A drone's arm tube, 30 mm in diameter, lies midway between two 3 mm hub plates set 45 mm apart. It is gripped at two places along its length by a pair of identical half clamps, one on each plate. Design that half.

- M3 positions in the plates: −19, 0 and +19 mm across the tube's axis. The outer two are bolts through both plates. The middle one is a short screw from the plate into its own half.
- At the inner place the middle screw is 12 mm long and must enter a hole in the tube to locate it. At the outer place it is 10 mm long and must not touch the tube.
- The hub's walls end 23.4 mm to either side of the tube's axis.
- Worst load: 2.2 kN across the tube, towards one plate.
- 4,800 a year, outdoors in spray drift.

Each half must squeeze the tube before it meets its partner. I make it 22.25 mm high in a 22.5 mm space, so a pair keeps a 0.5 mm gap at the split and the bolts' force goes into the tube.

The block is 46 mm wide, which just clears the walls, and 7 mm thick along the tube. At 2.2 kN the pressure on the tube is 2,200 / (7 × 30) = 10.5 MPa, and each through-bolt carries at most 1.1 kN.

There is 7.5 mm of metal between plate and tube. After 3 mm of plate, a 12 mm screw comes out 1.5 mm into the tube and keys it, while a 10 mm screw stops 0.5 mm short. One part therefore serves both places.

It is milled from 6061-T6 as a plain profile with a half-round seat, two 3.4 mm holes and one M3 thread. Chamfers of 0.5 mm at the split keep its edges from scoring the tube. It is tumbled, then anodised with the thread masked.

The model, in build123d:

```python
"""Root clamp. Half a clamp, around the tube's axis; the middle screw holds it to its plate, and in the inner row, where the tube is hardly bent, keys the tube."""

from build123d import *

CLEAR = {3: 3.4, 4: 4.5}
LEAD_IN = 0.5
HUB_GAP = 45
HUB_CORNER = 23
CLAMP_PITCH = 19
CLAMP_T = 7
CLAMP_SPLIT = 0.5
CLAMP_H = HUB_GAP / 2 - CLAMP_SPLIT / 2
TUBE_D = 30
Z = Vector(0, 0, 1)


def rod(at, way, d, length, mode=Mode.ADD):
    add(Solid.make_cylinder(d / 2, length, Plane(Vector(at), z_dir=way)), mode=mode)


def bore(at, way, d, depth, lead_in=0):
    """A flat-bottomed or through hole from the face at `at`."""
    rod(at, way, d, depth, Mode.SUBTRACT)
    if lead_in:
        add(Solid.make_cone(d / 2 + lead_in, d / 2, lead_in, Plane(Vector(at), z_dir=way)), mode=Mode.SUBTRACT)


def near(vertices, test):
    return vertices.filter_by(lambda v: test(v.X, v.Y))


with BuildPart() as clamp:
    with BuildSketch(Plane.YZ) as outline:
        with Locations((0, HUB_GAP / 2)):
            Rectangle(2 * HUB_CORNER, CLAMP_H, align=(Align.CENTER, Align.MAX))
        Circle(TUBE_D / 2, mode=Mode.SUBTRACT)
        chamfer(near(outline.vertices(), lambda y, z: z < 1), LEAD_IN)
    extrude(amount=CLAMP_T / 2, both=True)
    for y in (-CLAMP_PITCH, CLAMP_PITCH):
        bore((0, y, 0), Z, CLEAR[3], HUB_GAP)
    bore((0, 0, 0), Z, 3, HUB_GAP)

result = clamp.part
```
